- Surrounds a pool robot's water outlet, shows its state by coloured light, and houses lamps and a button switch, dry at 3 m depth.
- Datum: pump axis, at the plane where a flat base closes the housing; x left, y rearward, z up; mm.
- Water duct below: 54 bore. Impeller top at z -46; fingers must not reach it.
- Top cover: round opening of 92.8; bosses with faces at z 3, at (-56, 0), (0, ±56) and (75, -55), for 2.9 screws.
- Lamp board: 90 outside, 60 inside, with an arm to the button; from z 2 to 3.6; 2.2 screws at (-33, -19), (12, 36) and (40, -29).
- Button at (56, -41): a 4 mm pin passes a 4 x 1.5 O-ring to a switch that ends at z 7.9.
- Sun and chlorine.
- 30,000 a year.

Light must leave while water stays out, so housing and lens are one piece of clear polycarbonate. It must be a UV-stabilised grade, as the plain one yellows and turns brittle in the sun. Its rim is 92 mm across and fills the cover's opening; an arm reaches out to the button.

Walls are a little over 2 mm. The arm's roof spans 29 mm, and 3 m of water stresses it to 0.5 x 0.029 x (29/2.2)² = 2.5 MPa.

A grille with bars 1.7 mm wide crosses the outlet. Its gaps are about 8 mm at most, too narrow for an adult's finger, and the impeller lies over 60 mm below.

Ridges 0.4 mm high run round the outer rim and the outlet. Ultrasonic welding melts them into the base and closes both seams without a gasket.

The button's gland has a 6.5 mm bore. Round a 4 mm pin that leaves 1.25 mm for the 1.5 mm cord, a squeeze of 17%.

Injection moulding forms it all, with the screw bosses for the lamp board inside.

The model, in CadQuery:

```python
"""Light ring. Here z counts from the floor under the robot: the brief's z 0 is RING_Z, at 204."""

import math
import cadquery as cq

WALL = 3
DRAFT = 1
RIB_DRAFT = 0.6
PILOT = {2.2: 1.7, 2.9: 2.3, 3.9: 3.1}  # cored holes for ISO 7049 thread-forming screws
CLEAR = {2.2: 2.6, 2.9: 3.3, 3.9: 4.4}
BOARD_T = 1.6
PUMP_Y = 73
OUTLET_R = 27
RING_R, RING_TOP, RING_Z, HOUSING_TOP, WELD_RIDGE = 46, 227, 204, 215, 0.4
CONTROL_X, CONTROL_Y = 56, 32
BUTTON_AT = (CONTROL_X, CONTROL_Y - PUMP_Y)  # from the pump's axis
RING_EARS = [(-56, 0), (0, -56), (0, 56), (75, -55)]
LAMP_BOARD_Z = 206
LAMP_SCREWS = [(-33, -19), (12, 36), (40, -29)]
SWITCH_ROOM = 12
PLUNGER_D, GLAND_D, GLAND_H = 4, 6.5, 2.8  # for a 4 x 1.5 O-ring


def taper(height, draft=DRAFT):
    return abs(height) * math.tan(math.radians(draft))


def polar(radius, angle):
    return radius * math.cos(math.radians(angle)), radius * math.sin(math.radians(angle))


def pad(a, b, width, z0, z1, draft=DRAFT, grow=0, radius=0):
    """A bar of that width from a to b, offset outward by grow at z0, narrowing toward z1."""
    a, b = cq.Vector(*a), cq.Vector(*b)
    middle = (a + b) * 0.5
    plane = cq.Plane(origin=(middle.x, middle.y, z0), xDir=b - a, normal=(0, 0, z1 - z0))
    plan = cq.Sketch().rect((b - a).Length + 2 * grow, width + 2 * grow)
    if radius:
        plan = plan.vertices().fillet(radius).reset()
    return cq.Workplane(plane).placeSketch(plan).extrude(abs(z1 - z0), taper=draft)


def boss(at, d, z0, z1, draft=RIB_DRAFT):
    """A round boss or core pin, d across at z0, narrowing toward z1."""
    height = abs(z1 - z0)
    cone = cq.Solid.makeCone(
        d / 2, d / 2 - taper(height, draft), height, cq.Vector(*at, z0), cq.Vector(0, 0, z1 - z0)
    )
    return cq.Workplane(obj=cone)


def hole(at, d, z0, z1):
    return cq.Workplane(origin=(*at, z0)).circle(d / 2).extrude(z1 - z0)


def rib(a, b, root, z0, z1):
    return pad(a, b, root, z0, z1, RIB_DRAFT)


def turned(profile, origin=(0, 0, 0)):
    """A profile of (radius, z) revolved about z."""
    return cq.Workplane("XZ", origin=origin).polyline(profile).close().revolve(360, (0, 0, 0), (0, 1, 0))


def keyhole(z0, z1, draft, grow):
    """The plan of the light ring's housing: a disc with an arm out to the button."""
    return (
        boss((0, 0), 2 * (RING_R + 2.5 + grow), z0, z1, draft)
        .union(pad((20, -14.65), BUTTON_AT, 33.6, z0, z1, draft, grow))
        .union(boss(BUTTON_AT, 34 + 2 * grow, z0, z1, draft))
    )


def energy_directors():
    """A 90 degree ridge on each of the light ring's two weld faces. The ultrasonic weld melts them and shuts the seams."""
    tip = RING_Z - WELD_RIDGE
    rim = keyhole(RING_Z, tip, 45, -0.6).cut(keyhole(tip, RING_Z, 45, -1.6 + WELD_RIDGE))
    return [
        rim,
        turned([
            (OUTLET_R + 0.5, RING_Z),
            (OUTLET_R + 0.5 + WELD_RIDGE, tip),
            (OUTLET_R + 1.5 - WELD_RIDGE, tip),
            (OUTLET_R + 1.5, RING_Z),
        ]),
    ]


def bar(a, b):
    return rib(a, b, 1.7, RING_TOP - 4.5, RING_TOP - 0.5)


board_top = LAMP_BOARD_Z + BOARD_T

# housing, with its raised ring and screw ears
ring = turned([
    (0, HOUSING_TOP - 1),
    (RING_R + 0.1, HOUSING_TOP - 1),
    (RING_R - 0.1, RING_TOP),
    (35, RING_TOP),
    (OUTLET_R, RING_TOP - 0.4),
    (0, RING_TOP - 0.4),
])
ring = ring.faces(">Z").edges(cq.selectors.RadiusNthSelector(-1)).fillet(1.5)
part = keyhole(RING_Z, HOUSING_TOP, DRAFT, 0).union(ring)
for x, y in RING_EARS:
    reach = 1 + 5 / math.hypot(x, y)
    part = part.union(
        pad((x * 0.8, y * 0.8), (x * reach, y * reach), 10, RING_Z, RING_Z + WALL, radius=4.5)
    )

# cavity, around the outlet wall, the switch wall, the screw bosses and the ribs
inside = [
    boss((0, 0), 2 * OUTLET_R + 4, RING_Z, RING_TOP, -RIB_DRAFT),
    boss(BUTTON_AT, SWITCH_ROOM + 3.2, HOUSING_TOP, board_top),
]
inside += [boss(at, 5.4, RING_TOP, board_top) for at in LAMP_SCREWS]
inside += [
    rib(polar(OUTLET_R + 1, a), polar(RING_R - 1, a), 1.3, RING_TOP, RING_TOP - 8)
    for a in range(20, 380, 60)
]
cavity = keyhole(RING_Z, HOUSING_TOP - 2.2, DRAFT, -2.2).union(
    boss((0, 0), 2 * RING_R - 4.2, RING_Z, RING_TOP - 2.4, DRAFT)
)
for shape in inside:
    cavity = cavity.cut(shape)

part = (
    part.cut(cavity)
    .cut(boss((0, 0), 2 * OUTLET_R, RING_Z, RING_TOP, RIB_DRAFT))
    .cut(boss(BUTTON_AT, SWITCH_ROOM, board_top, HOUSING_TOP - 2.2))
    .cut(hole(BUTTON_AT, PLUNGER_D + 0.2, board_top, HOUSING_TOP))
)

# the gland of the button's O-ring
part = part.union(turned(
    [
        (PLUNGER_D / 2, 0),
        (4.8, 0),
        (4.7, GLAND_H),
        (PLUNGER_D / 2 + 0.3, GLAND_H),
        (PLUNGER_D / 2, GLAND_H - 0.3),
    ],
    origin=(*BUTTON_AT, HOUSING_TOP),
)) if False else part.union(turned(
    [
        (GLAND_D / 2, 0),
        (4.8, 0),
        (4.7, GLAND_H),
        (GLAND_D / 2 + 0.3, GLAND_H),
        (GLAND_D / 2, GLAND_H - 0.3),
    ],
    origin=(*BUTTON_AT, HOUSING_TOP),
))

for ridge in energy_directors():
    part = part.union(ridge)

# outlet grille
grille = boss((0, 0), 37.7, RING_TOP - 4.5, RING_TOP - 0.5).cut(
    boss((0, 0), 34.3, RING_TOP - 4.5, RING_TOP - 0.5, -RIB_DRAFT)
)
bars = [bar((-28, 0), (28, 0)), bar((0, -28), (0, 28))]
bars += [bar((-15.3, y), (15.3, y)) for y in (-9.5, 9.5)]
bars += [bar(polar(18, a), polar(28, a)) for a in (35, 145, 215, 325)]
for shape in bars:
    grille = grille.union(shape)
part = part.union(grille)

# screw holes
for at in RING_EARS:
    part = part.cut(hole(at, CLEAR[2.9], RING_Z, RING_Z + WALL))
for at in LAMP_SCREWS:
    depth = 5.6 if math.hypot(*at) > RING_R else 15
    part = part.cut(hole(at, PILOT[2.2], board_top, board_top + depth))

result = part
```
